This cover turns an open trough in a robot vacuum's chassis into the air way from filter to blower, at 2,800 Pa of suction. From the floor under the middle of the axle (x left, y rear): the trough's rim, at z 32, runs from x −62 to 62 at y 56.6 and back to y 131 round x −58, with a foam gasket 1.4 mm thick between it and the cover; screw posts end at z 33 at (66, 78), (18, 104) and (−87.5, 107). A filter with a 4.2 mm foam gasket, 114 by 36 mm, slides down in front, centred at z 52, its gasket's front face, on the filter's flange, at y 54.1; the blower's inlet looks down at (−58, 107), z 38, on a foam ring of 34 mm bore and 4.5 mm thickness. A scanner above needs a screw post at (−10, 75.5), z 56, and its motor hangs to z 38 at (48, 113); the deck is at z 75.9, and two ribs under it, at x ±55 and y 61 to 71, reach down to z 71.3. 300,000 a year.

The filter stands upright and the blower lies flat, so the duct is tall behind the filter and low under the blower. A header up to z 71.2 faces the filter. A dome up to z 50 leads on under the scanner, and from there a flat plate covers the trough. The cover rests on the screw posts, about 1 mm over the trough's rim, which squeezes the foam gasket there by about a third. The plate's 34 mm hole lies under the blower's inlet, with 3 mm left for the foam ring.

Three windows of 31 by 24 mm let the air in. The bars between them support the front wall against the gasket, which is squeezed by about a third. Sloping sills and a leaning fin on top keep the sliding gasket from catching.

ABS with 2 mm walls is enough: suction on a 40 mm span of the dome gives about 0.6 MPa. One slide forms all three windows, and everything else draws upward or downward. The scanner's post grows from the dome, and three lugs take the screws. The screws all lie behind the header's front, so the deck's two ribs, 0.1 mm over the header, keep that down.

The model, in FreeCAD:

```python
"""Suction duct. A tall header behind the filter, a dome, and a flat way under the blower."""

import math
import FreeCAD as App
import Part
from FreeCAD import Vector

DRAFT = 1
PILOT, CLEAR, BOSS = 2.3, 3.2, 6  # for thread-forming screws of 2.9


def polar(r, degrees, centre=(0, 0)):
    return centre[0] + r * math.cos(math.radians(degrees)), centre[1] + r * math.sin(math.radians(degrees))


DECK_Z = 75.9
SEAT_Z = 33
FILTER_Z = 52
FILTER_SIZE = (106, 28)
DUCT = [(-62, 56.6), (62, 56.6), (62, 72), (52, 88), (30, 98), (-18, 99), (-44, 131), (-70, 131), (-82, 119), (-82, 95), (-62, 75)]
DUCT_SCREWS = [(66, 78), (18, 104), (-87.5, 107)]
BLOWER = (-58, 107)
LIDAR_Z = 56
LIDAR_SCREWS = [(-14, 151), (28, 146), (68, 103), (-10, 75.5)]


def outline(points, r=0, inset=0, z=0):
    """An anticlockwise polygon with its corners rounded to r, then drawn in by inset."""
    up = Vector(0, 0, 1)
    corners = [Vector(p[0], p[1], z) for p in points]
    runs = []
    for before, p, after in zip(corners[-1:] + corners[:-1], corners, corners[1:] + corners[:1]):
        n1 = up.cross(p - before).normalize()
        n2 = up.cross(after - p).normalize()
        inward = (n1 + n2) * (1 / (1 + n1.dot(n2)))
        if r:
            turn = math.copysign(r, n1.cross(n2).z)
            centre = p + inward * turn
            reach = turn - inset
            middle = (n1 + n2).normalize()
            runs.append([centre - n1 * reach, centre - middle * reach, centre - n2 * reach])
        else:
            runs.append([p + inward * inset])
    edges = []
    for run, then in zip(runs, runs[1:] + runs[:1]):
        if r:
            edges.append(Part.Arc(*run).toShape())
        edges.append(Part.LineSegment(run[-1], then[0]).toShape())
    return Part.Wire(edges)


def rect(x0, x1, y0, y1):
    return [(x0, y0), (x1, y0), (x1, y1), (x0, y1)]


def slot(a, b, wide, z):
    a, b = Vector(a[0], a[1], z), Vector(b[0], b[1], z)
    along = (b - a).normalize() * (wide / 2)
    side = Vector(-along.y, along.x, 0)
    return Part.Wire([
        Part.LineSegment(a - side, b - side).toShape(),
        Part.Arc(b - side, b + along, b + side).toShape(),
        Part.LineSegment(b + side, a + side).toShape(),
        Part.Arc(a + side, a - along, a - side).toShape(),
    ])


def prism(points, r, z0, z1, inset=0):
    """An outline at z0, drawn up to z1; it narrows that way by its draft."""
    narrowing = (z1 - z0) * math.tan(math.radians(DRAFT))
    return Part.makeLoft([outline(points, r, inset, z0), outline(points, r, inset + narrowing, z1)], True, True)


def beam(points, x0, x1):
    """A polygon of (y, z), drawn from x0 to x1."""
    wire = Part.makePolygon([Vector(x0, y, z) for y, z in points + points[:1]])
    return Part.Face(wire).extrude(Vector(x1 - x0, 0, 0))


SEAL_D = (46, 34)


def duct_windows():
    """Each with a sloping sill, which the filter's gasket slides over."""
    y, z = DUCT[0][1], FILTER_Z - FILTER_SIZE[1] / 2 + 2
    sill = [(y - 1.6, z - 1.6), (y + 0.3, z - 1.6), (y + 1.5, z + 0.6), (y - 1.6, z + 0.6)]
    high = FILTER_SIZE[1] - 4
    window = prism(rect(-31 / 2, 31 / 2, -high / 2, high / 2), 1.5, 55, 60.5)
    window = window.rotated(Vector(0, 0, 0), Vector(1, 0, 0), -90)
    return [window.translated(Vector(x, 0, FILTER_Z)).fuse(beam(sill, x - 14, x + 14)) for x in (-33.5, 0, 33.5)]


def header(inset, top):
    return prism(rect(-70, 70, 50, 70 - inset), 0, SEAT_Z, top)


def dome(inset, top):
    return prism(rect(-20 + inset, 70, 50, 110), 0, SEAT_Z, top)


# the flange, the header and the dome share their outer walls
flange = Part.makeBox(200, 100, 2, Vector(-100, 50, SEAT_Z))
duct = prism(DUCT, 4, SEAT_Z, 71.2).common(flange.multiFuse([header(0, 71.2), dome(0, 50)]))

# a fin leads the filter's gasket in as the filter goes down
fin = beam([(57.3, 71.2), (60.2, 71.2), (60.1, DECK_Z - 0.3), (59.1, DECK_Z - 0.3)], -60, 60)
fin = fin.common(prism(rect(-58, 58, 50, 70), 0, 71.2, DECK_Z))
tabs = [Part.Face(slot(at, polar(4, a, at), 8, SEAT_Z)).extrude(Vector(0, 0, 2)) for at, a in zip(DUCT_SCREWS, (200, 270, 0))]
duct = duct.multiFuse([fin] + tabs).removeSplitter()

cavity = prism(DUCT, 4, SEAT_Z, 69.2, 2).common(header(2, 69.2).fuse(dome(2, 48)))
duct = duct.cut(cavity.removeSplitter())

# the lidar's post, with a blind screw hole that has a lead-in
x, y = LIDAR_SCREWS[3]
root = BOSS / 2 + (LIDAR_Z - 49) * math.tan(math.radians(0.6))
duct = duct.multiFuse([
    Part.makeCone(root, BOSS / 2, LIDAR_Z - 49, Vector(x, y, 49)),
    Part.makeCylinder(BOSS / 2, 49 - 46.5, Vector(x, y, 46.5)),
]).removeSplitter()
depth, lead = 8.3, 0.4
taper = depth / 2 * math.tan(math.radians(0.6))
duct = duct.cut(Part.makeCone(PILOT / 2 - taper, PILOT / 2 + taper, depth - lead, Vector(x, y, LIDAR_Z - depth)))
duct = duct.cut(Part.makeCone(PILOT / 2 + taper, PILOT / 2 + 0.3, lead, Vector(x, y, LIDAR_Z - lead)))

for window in duct_windows():
    duct = duct.cut(window)
duct = duct.cut(Part.makeCylinder(SEAL_D[1] / 2, 2, Vector(*BLOWER, SEAT_Z)))
for at in DUCT_SCREWS:
    duct = duct.cut(Part.makeCylinder(CLEAR / 2, 2, Vector(*at, SEAT_Z)))

result = duct.removeSplitter()
Part.show(result)
```
